A small brushless motor drives a gripper's worm through one pair of spur gears, 7.5:1 at 15.3 mm between centres. Please design the gear on the motor; the large wheel will be cut to match yours.

The motor's shaft steps down from 3 mm to an end 1.96 mm across and 3 mm long, with a flat along it that leaves 1.76 mm. From that step to the casing's roof there are 4.7 mm. Peak torque is 0.122 Nm, in both directions, and speed reaches 6,500 rpm. The gears run in grease, in a casing that dust can enter. The gear must not creep off the shaft. Make it for 2,000 grippers a year.

Ratio and centre distance fix the pitch circle at 3.6 mm, so the question is how to divide it. Module 0.3 gives 12 teeth. Module 0.2 would give 18, but each a third thinner; module 0.4 would leave only nine, badly undercut.

Twelve teeth still undercut slightly, so I shift the profile by 0.35 of the module, over the 0.30 needed. That also lifts the root circle to 3.06 mm and leaves 0.53 mm of metal round the bore. The wheel's 90 teeth must be shifted by -0.35 in return, or the pair binds at 15.3 mm.

The peak tooth force is 0.122 Nm / 1.8 mm = 68 N. On a 3 mm face, with a form factor of about 0.3, that bends the root with some 250 MPa, which quenched and tempered 42CrMo4 would bear. Its flanks would not last: 68 N / cos 20° = 72 N on 3 mm of face, with a combined radius of curvature of 0.54 mm, press them with some 1,260 MPa, and that steel endures about 750. So I make this gear of 16MnCr5, case-hardened to about 58 HRC, which endures some 1,500 MPa and also wears less in the dust. The wheel's flanks are pressed just as hard, so I ask its designer for the same steel and hardening, along with the shift of -0.35. The case is only 0.05 mm deep, to leave such small teeth a tough core. The teeth are hobbed, and the bore broached, before hardening.

The face is as long as the shaft's end. The bore is broached to a D, 2 mm across and 1.8 mm over the flat, so that the flat carries the torque. Retaining compound fills the small play and keeps the gear on.

The model, in build123d:

```python
"""Pinion, of 16MnCr5, cut and then case-hardened to about 58 HRC, 0.05 mm deep."""

from math import acos, cos, degrees, pi, radians, sin, tan
from build123d import *

SPUR_MODULE = 0.3
PINION_TEETH = 12
SPUR_SHIFT = 0.35
SPUR_W = 3
PINION_SEAT_D = 2
PINION_FLAT = 0.8
SPUR_BACKLASH = 0.03


def polar(radius, angle, centre=(0, 0)):
    return centre[0] + radius * cos(radians(angle)), centre[1] + radius * sin(radians(angle))


def gear_outline(module, teeth, shift):
    """Involute teeth of 20 degrees."""
    pitch_r, pressure = module * teeth / 2, radians(20)
    base, root, tip = pitch_r * cos(pressure), pitch_r + module * (shift - 1.25), pitch_r + module * (shift + 1)
    thickness = module * (pi / 2 + 2 * shift * tan(pressure)) - SPUR_BACKLASH
    radii = [max(base, root) + (tip - max(base, root)) * k / 2 for k in range(3)]
    halves = [degrees(thickness / 2 / pitch_r + tan(pressure) - pressure - tan(acos(base / r)) + acos(base / r)) for r in radii]
    gap = 180 / teeth
    with BuildSketch() as outline:
        with BuildLine():
            for middle in [-2 * gap * k for k in range(teeth)]:
                for side in (1, -1):
                    foot = [polar(root, middle + side * gap), polar(root, middle + side * halves[0])]
                    flank = [polar(r, middle + side * half) for r, half in zip(radii, halves)]
                    Polyline(*foot, *flank[:base > root])
                    ThreePointArc(*flank)
                RadiusArc(polar(tip, middle + halves[2]), polar(tip, middle - halves[2]), tip)
        make_face()
    return outline.sketch


def pinion_bore():
    """The flat of the motor's shaft drives the pinion; retaining compound fills the play and keeps it on"""
    with BuildSketch() as bore:
        Circle(PINION_SEAT_D / 2)
        split(bisect_by=Plane.YZ.offset(PINION_FLAT), keep=Keep.BOTTOM)
    return bore.sketch


teeth = PINION_TEETH
shift = SPUR_SHIFT
bore = pinion_bore()

with BuildPart() as part:
    extrude(gear_outline(SPUR_MODULE, teeth, shift), SPUR_W, dir=(0, 0, 1))
    extrude(bore, SPUR_W, mode=Mode.SUBTRACT)

result = part.part
```
